Six of these hold a clear pane to the front of a pump's steel cover.

- From the cover's inner face outwards: 5 mm of cover with a 12.3 mm hole, a sponge gasket 4 mm thick that should be squeezed to 2.7 mm, then a plastic pane, 9.3 mm thick under the washer, with a 13.5 mm hole.
- An M8 × 12 screw from outside, tightened to 10 N m, with a 16 mm washer (8.4 mm bore, 1.6 mm thick) and a 2 mm lock washer.
- The screw's force must not crush the pane, nor the fitter's hand decide the gasket's squeeze.
- Glycerine behind the cover must not get out along the screw.
- Moving parts pass 4 mm behind the cover.
- 1,800 a year.

If the washer lands on steel, the pane can't be crushed. So the post reaches 5 + 2.7 + 9.3 = 17 mm from the cover's inner face, level with the pane's seat. The washer stops on the post and its outer edge just holds the pane, which fixes the gasket at 2.7 mm.

At 10 N m the screw pulls about 6.3 kN. On the post's end, 12 mm outside and 8.4 mm inside the washer, that is 108 MPa, fine for S235.

The hole is blind. It is drilled 13 mm deep and leaves 6 mm of solid steel, so nothing leaks along the thread. The screw engages over 8.4 mm of the 10.5 mm thread. A 16 × 2 mm head stops the post against the cover's inside, where a weld all round seals it. It is turned, drilled and tapped from bar in one go.

CAD program (OpenSCAD, mm):

```openscad
// Window post.

$fn = 96;

TAP_DRILL = 6.8;  // M8
COVER_T = 5;
WINDOW_T = 10;
WINDOW_GAP = 2.7;
SPOT_DEPTH = 0.7;
POST_D = 12;
POST_HEAD_D = 16;
POST_HEAD_T = 2;
POST_L = COVER_T + WINDOW_GAP + WINDOW_T - SPOT_DEPTH;
POST_TAP = [8, 10.5, 13];  // thread diameter, thread length, drill depth

eps = 0.01;

module tapped_hole(drill, tap) {
    d = tap[0];
    thread = tap[1];
    depth = tap[2];

    translate([0, 0, -depth])
        cylinder(d = drill, h = depth + eps);
    translate([0, 0, -thread])
        cylinder(d = d, h = thread + eps);
}

difference() {
    union() {
        translate([0, 0, -POST_HEAD_T])
            cylinder(d = POST_HEAD_D, h = POST_HEAD_T);
        translate([0, 0, -POST_HEAD_T / 2])
            cylinder(d = POST_D, h = POST_L + POST_HEAD_T / 2);
    }
    translate([0, 0, POST_L])
        tapped_hole(TAP_DRILL, POST_TAP);
}
```
